This piece joins a prosthetic socket to the elbow and lets the forearm turn by hand. Take its lower face as datum.

The socket offers a standard 67 mm seat, 13 mm deep, with a 54 mm opening above. Four M4 screws come in radially 5.2 mm up, at ±25° and ±130° from the back. Their tips end about 25.8 mm from the axis at ±25°, and 29.4 mm at ±130°. A 12 mm stud passes through the centre. Friction washers, 36 mm across and 1 mm thick, press on it from below and above with 1,550 N, and the keyed washer, spring and 18 mm nut above them need spanner room. A 5 mm dowel fixed in the elbow stands at the back, at 22 mm radius, and reaches 4.4 mm above the datum. It must stop this left arm's turn at 40° inward, which is clockwise seen from above, and 15° outward.

The joint slips at 8 N m and may be tipped with 25 N m. Sweat can reach it. We build 120 a year.

Nearly everything here is concentric, so it is a cup turned from 6061 and anodised against sweat. Only the stop slot is milled, and the four threads are cut in a jig.

The floor is 3 mm thick and flat on both sides for the friction washers. Its 12.04 mm bore turns freely on the stud. The stop slot is 6 mm wide on the 22 mm radius. Its inner edge lies at 19 mm, outside the washers' 18 mm, so they keep their full face. Its outer edge, at 25 mm, stays inside the cup's 27 mm bore. The slot's ends are set so that the dowel touches at 40° and 15°.

The rim wall is 6.5 mm thick, which gives the two M4 screws at ±25° about nine turns of thread without inserts. The two at ±130° go only 4.1 mm into it and get nearly six. That is one screw diameter, and enough here, since the socket loads these screws across and not along. The 54 mm bore matches the opening above and leaves room for a socket on the nut.

The model, in build123d:

```python
"""Turntable."""

import math
from build123d import *

RUN = 0.04
LEAD_IN = 0.3
TURN_IN, TURN_OUT = -40, 15  # the elbow's turn about Z, from +X at the back: inward (clockwise from above); outward
TABLE_D, TABLE_BORE, TABLE_H, TABLE_FLOOR = 67, 54, 13, 3  # upper-arm lamination ring, 67 mm
TABLE_SCREW_Z = 5.2
TABLE_SCREW_ANGLES = (-25, 25, -130, 130)
TURN_STOP_R, TURN_STOP, TURN_SLOT = 22, 5, 6
STUD_D = 12
TABLE_HOLE = STUD_D + RUN
TO_X = Plane.YZ.location


def turned(points):
    """Half a section about Z, from points (radius, z)."""
    with BuildSketch(Plane.XZ) as half:
        with BuildLine():
            Polyline(*points, close=True)
        make_face()
    return half.sketch


def arc_slot(radius, width, first, last, pin):
    """A curved slot whose ends stop a pin at those two angles."""
    slack = math.degrees((width - pin) / 2 / radius)
    with BuildSketch() as slot:
        with BuildLine() as line:
            CenterArc((0, 0), radius, first + slack, last - first - 2 * slack)
        SlotArc(line.edges()[0], width)
    return slot.sketch


TABLE_OUTSIDE = [(TABLE_D / 2 - 0.5, 0), (TABLE_D / 2, 0.5), (TABLE_D / 2, TABLE_H - 1), (TABLE_D / 2 - 1, TABLE_H)]
TABLE_INSIDE = [(TABLE_BORE / 2 + 0.5, TABLE_H), (TABLE_BORE / 2, TABLE_H - 0.5), (TABLE_BORE / 2, TABLE_FLOOR), (TABLE_HOLE / 2, TABLE_FLOOR),
                (TABLE_HOLE / 2, LEAD_IN), (TABLE_HOLE / 2 + LEAD_IN, 0)]


def turn_slot():
    return arc_slot(TURN_STOP_R, TURN_SLOT, TURN_IN, TURN_OUT, TURN_STOP)


with BuildPart() as table:
    revolve(turned(TABLE_OUTSIDE + TABLE_INSIDE), Axis.Z)
    extrude(turn_slot(), TABLE_FLOOR, dir=(0, 0, 1), mode=Mode.SUBTRACT)
    with Locations(*[Pos(0, 0, TABLE_SCREW_Z) * Rot(0, 0, a) * TO_X * Pos(0, 0, TABLE_D / 2) for a in TABLE_SCREW_ANGLES]):
        Cylinder(2, 16, mode=Mode.SUBTRACT)

result = table.part
```
